- Pivot for the end eye of an air cylinder, standing out from one side of a plate. The robot has five such places.
- Datum: the plate's face, on the axis of a 6.6 mm hole through the plate.
- Three of the plates are 3 mm aluminium. Two are 6 mm polycarbonate links. The screw's locknut bears straight on the plate's far side.
- The eye is 6 mm thick with a 10.1 mm bore. Its near face runs 9.3 mm from the plate.
- The eye must swing freely through some tens of degrees and needs about 0.3 mm of play on each side.
- Load: up to 330 N across the axis, from a 32 mm cylinder at 4.1 bar, in either direction. On the polycarbonate links it is 116 N, from 19 mm cylinders.
- Slow strokes, a few hundred a season, indoors and without lubrication.
- It should come off with hand tools when a cylinder is changed.
- Five a year.

A plain bolt would clamp the eye or leave it loose on a thread, so I put a turned stud round an M6 screw. The screw clamps the stud to the plate, and the eye turns on the stud.

The collar is 9 mm long, which leaves the eye its 0.3 mm. The journal is 10 mm across and 6.6 long: the eye plus play on both sides. A washer under the screw's head keeps the eye on.

The load acts 12.3 mm from the plate: 330 N x 12.3 mm = 4.1 N m. A 16 mm collar needs about 1.7 kN of clamping to stay seated, and an M6 at 5 N m gives roughly 4. Pressure in the eye is 330/(10 x 6) = 5.5 MPa, low enough for dry 6061-T6.

The 5 N m is for the aluminium plates only. On polycarbonate, 4 kN under the nut's 28 mm2 face would be about 140 MPa, and the plastic yields near 60. Those two studs carry 116 N x 12.3 mm = 1.4 N m and need 0.6 kN. Tighten them to 1 N m above the locknut's own drag: that gives 0.8 kN, and 30 MPa under the nut. Polycarbonate creeps, so check these two screws now and then.

It is turned and drilled from bar, parted off, and faced on its collar.

The model, in build123d:

```python
"""Short stud."""

from build123d import *

POLY = 6
CLEAR = {4: 4.5, 5: 5.5, 6: 6.6}
STUD_D = 10
STUD_COLLAR = 16
EYE_PLAY = 0.3
HOOD_STUD = 9


def stud_profile(collar, journal=POLY + 2 * EYE_PLAY):
    """A pivot stud: a collar that sets the distance and a journal for a link or a cylinder's eye, on an M6 bolt."""
    bore, end = CLEAR[6] / 2, collar + journal
    return [(bore, 0), (STUD_COLLAR / 2, 0), (STUD_COLLAR / 2, collar), (STUD_D / 2, collar), (STUD_D / 2, end - 0.4), (STUD_D / 2 - 0.4, end),
            (bore, end)]


profile = stud_profile(HOOD_STUD)

with BuildPart() as piece:
    with BuildSketch(Plane.XZ):
        Polygon(*profile, align=None)
    revolve(axis=Axis.Z)

result = piece.part
```
